- Passes a return spring's pull to the beater shaft of a drum pedal; the player sets its angle on the shaft.
- Datum: the shaft's axis, at the plane 60 mm from the chain; z outward.
- Shaft: 7.95 mm, ending at z = 12, with a 7.7 mm band for a bolt's tip round z = 6.
- Bearing: its inner ring, 12.5 mm across, ends at z = −5 and has to be kept in place. The fixed boss round it reaches z = −1.
- Locking bolt: M6, 10 mm shank, pressing on the band with 1.7 kN.
- Spring: hangs from a roller on an M5 shoulder screw, 22 mm from the axis. The screw reaches 8 mm in, its first 0.8 mm is plain, and its shoulder sits at z = 12.
- Load: 83 N at z = 15.7, which is 1.5 Nm on the shaft. Swings at every stroke.
- Yearly need: 50,000.

The loads are small and the shape is irregular, so I die cast it in aluminium A380, then ream the bore and tap the two threads. It is 12 mm thick, which brings its outer face level with the shaft's end and gives the roller screw a flat seat.

A round collar, about 12 mm across at its end, reaches back 5 mm to the bearing. It touches only the inner ring and leaves the rest of the rocker 1 mm clear of the fixed boss.

The M6 hole lies opposite the arm. The body extends 12 mm from the axis there, so the bolt has about 8 mm of thread in the aluminium, which suits a screw that is loosened often. At the arm's end the M5 hole starts with a recess 5.2 mm wide and 1.2 mm deep. It swallows the screw's plain neck, so the shoulder seats.

A 7 × 9 mm pocket between the holes leaves a 3.5 mm floor and keeps the casting from having a thick middle.

The part in FreeCAD (millimetres):

```python
"""Rocker."""

import math

import FreeCAD as App
import Part
from FreeCAD import Vector

DRAFT, CORE_DRAFT, WALL = 2, 3, 3.5
BEARING_W = 7
BEARING_Y = 48
JOURNAL_D = 8
ROCKER_Y, ROCKER_T, ROCKER_R, ROCKER_HUB, ROCKER_HEAD = 60, 12, 22, 9.5, 12
RUNOUT_D, RUNOUT_L = 5.2, 1.2  # clears the roller screw's plain neck, so that its shoulder seats


def rounded_wire(points, radius, inset, z):
    """Counter-clockwise convex polygon with rounded corners, shrunk by inset, at height z."""
    points = [Vector(x, y, z) for x, y in points]
    normals = [
        (points[(i + 1) % len(points)] - p).cross(Vector(0, 0, 1)).normalize()
        for i, p in enumerate(points)
    ]
    r = radius - inset
    arcs = []
    for i, p in enumerate(points):
        n1, n2 = normals[i - 1], normals[i]
        centre = p - (n1 + n2) * (radius / (1 + n1.dot(n2)))
        middle = (n1 + n2).normalize()
        arcs.append((centre + n1 * r, centre + middle * r, centre + n2 * r))
    edges = []
    for i, arc in enumerate(arcs):
        edges.append(Part.Arc(*arc).toShape())
        edges.append(Part.LineSegment(arc[2], arcs[(i + 1) % len(arcs)][0]).toShape())
    return Part.Wire(edges)


def drafted_prism(points, radius, z1, z2, draft):
    """Rounded polygon at z1, narrowing towards z2."""
    inset = abs(z2 - z1) * math.tan(math.radians(draft))
    return Part.makeLoft(
        [rounded_wire(points, radius, 0, z1), rounded_wire(points, radius, inset, z2)], True, True
    )


def rocker_casting():
    """z runs outward along the shaft from the inner face; the arm points to +y."""
    outline = [
        (-6.5, -ROCKER_HEAD),
        (6.5, -ROCKER_HEAD),
        (ROCKER_HUB + 0.5, 0),
        (5, ROCKER_R + 6),
        (-5, ROCKER_R + 6),
        (-ROCKER_HUB - 0.5, 0),
    ]
    boss_l = ROCKER_Y - BEARING_Y - BEARING_W
    boss = Part.makeCone(
        6.2, 6.2 - boss_l * math.tan(math.radians(DRAFT)), boss_l, Vector(0, 0, 0), Vector(0, 0, -1)
    )
    pocket_y = ROCKER_R / 2 + 1
    pocket = drafted_prism(
        [(-3.5, pocket_y - 4.5), (3.5, pocket_y - 4.5), (3.5, pocket_y + 4.5), (-3.5, pocket_y + 4.5)],
        2, ROCKER_T, WALL, CORE_DRAFT,
    )
    rocker = drafted_prism(outline, 4, 0, ROCKER_T, DRAFT).fuse(boss).cut(pocket)
    # pocket floor, then the root of the boss
    rocker = rocker.makeFillet(1, [e for e in rocker.Edges if abs(e.CenterOfMass.z - WALL) < 0.01])
    return rocker.makeFillet(0.6, [e for e in rocker.Edges if e.CenterOfMass.Length < 0.01])


down = Vector(0, 0, -1)
result = rocker_casting()
for hole in (
    Part.makeCylinder(JOURNAL_D / 2, 2 * ROCKER_T, Vector(0, 0, ROCKER_T), down),
    Part.makeCylinder(5 / 2, 2 * ROCKER_T, Vector(0, ROCKER_R, ROCKER_T), down),
    Part.makeCylinder(RUNOUT_D / 2, RUNOUT_L, Vector(0, ROCKER_R, ROCKER_T), down),
    Part.makeCylinder(3, 15, Vector(0, 0, ROCKER_T / 2), Vector(0, -1, 0)),
):
    result = result.cut(hole)

Part.show(result)
```
